We need a cover for the shoulder motor of an industrial robot arm. It closes the end of a cast barrel, 206 mm across, against dust and knocks. Take the barrel's machined end face and its axis as datum. The opening is 175 mm across. Four M5 threads lie on a 190 mm circle, at 45° to the motor's sides. A 1 mm rubber gasket, squeezed to 0.8, goes between.

The motor stands out of the face on the axis. Its 130 mm square frame, with notched corners, stays within 157 mm diameter and ends 96 mm out; its encoder, within 100 mm diameter, ends 125 mm out. A cable bundle passes beside it, centred 77 mm from the axis. The cover carries no load but has to stand a bump, and it comes off for service. 800 a year.

The cover has to be a deep cup: 125 mm of motor stands out of the face. I make it 140 mm high with a 4 mm top, which leaves about 12 mm behind the encoder. At 800 a year a sand casting in A356 suits it, with its rim faced for the gasket and the outside painted.

The rim is 205 mm across, just inside the barrel's edge. The side walls are about 5 mm thick and lean 2.5°, so that the deep pattern draws from the sand. The top edge has a 24 mm radius outside and 20 inside, which keeps the wall even round the corner.

The screws sit inside the rim's outline, so a flute runs up the side above each one. The driver goes straight down it to a seat 7 mm above the rim, and short M5 x 16 screws do. The wall follows the flutes inside. They come at the motor's notched corners, where there is room for them.

The part in CadQuery (millimetres):

```python
"""J2 cover: J2 is the shoulder axis.

The origin is on the barrel's axis, in the plane of the cover's faced rim, and z points away from the barrel.
The barrel's end face lies at z = -0.8, under the squeezed gasket.
"""

import math
import cadquery as cq

DRAFT = 1.2
SLOPE = math.tan(math.radians(DRAFT))
CLEARANCE = 5.5
COUNTERBORE = 10

edge = 205  # diameter of the cover at its parting
pcd, count = 190, 4  # the M5 screws
ear = 7  # the thickness under the screws' heads
height = 140
draft = 2.5
crown = 24
wall = 4
reach = 2  # how high the metal stands over the screws' seats


def screw_points():
    return cq.Workplane("XY").polarArray(pcd / 2, 180 / count, 360, count)


def flutes(grow, start):
    """A groove from each screw's seat up the side of a cover."""
    top = height + 1
    out = 4 * (edge - pcd) / 2
    flare = 3
    c = -flare / out
    s = math.sqrt(1 - c**2)
    sections = []
    for level in (start, top):
        r = COUNTERBORE / 2 + 1.2 + grow + height * SLOPE - (top - level) * SLOPE
        wide = r + flare
        sections.append(
            cq.Workplane("XY", origin=(0, 0, level))
            .moveTo(r * c, r * s)
            .threePointArc((-r, 0), (r * c, -r * s))
            .lineTo(out + wide * c, -wide * s)
            .lineTo(out + wide * c, wide * s)
            .close()
            .val()
        )
    groove = cq.Solid.makeLoft(sections, True)
    return screw_points().eachpoint(lambda loc: groove.moved(loc))


cup_outside = (
    cq.Workplane("XY", origin=(0, 0, -2))
    .circle(edge / 2)
    .extrude(height + 2, taper=draft)
    .faces(">Z")
    .edges()
    .fillet(crown)
    .cut(flutes(0, ear + 1.5))
)

cup_core = (
    cq.Workplane("XY", origin=(0, 0, -3))
    .circle(edge / 2 - wall - 1)
    .extrude(height - wall + 3, taper=draft)
    .faces(">Z")
    .edges()
    .fillet(crown - wall)
    .cut(flutes(wall, -4))
)

# The rim and the screw holes
rim = cq.Workplane("XY").circle(edge / 2 + 8).extrude(-3)
screw_holes = screw_points().circle(CLEARANCE / 2).extrude(ear + 2)
screw_seats = screw_points().circle((COUNTERBORE + 1) / 2).extrude(reach).translate((0, 0, ear))

result = cup_outside.cut(cup_core).cut(rim).cut(screw_holes).cut(screw_seats)
```
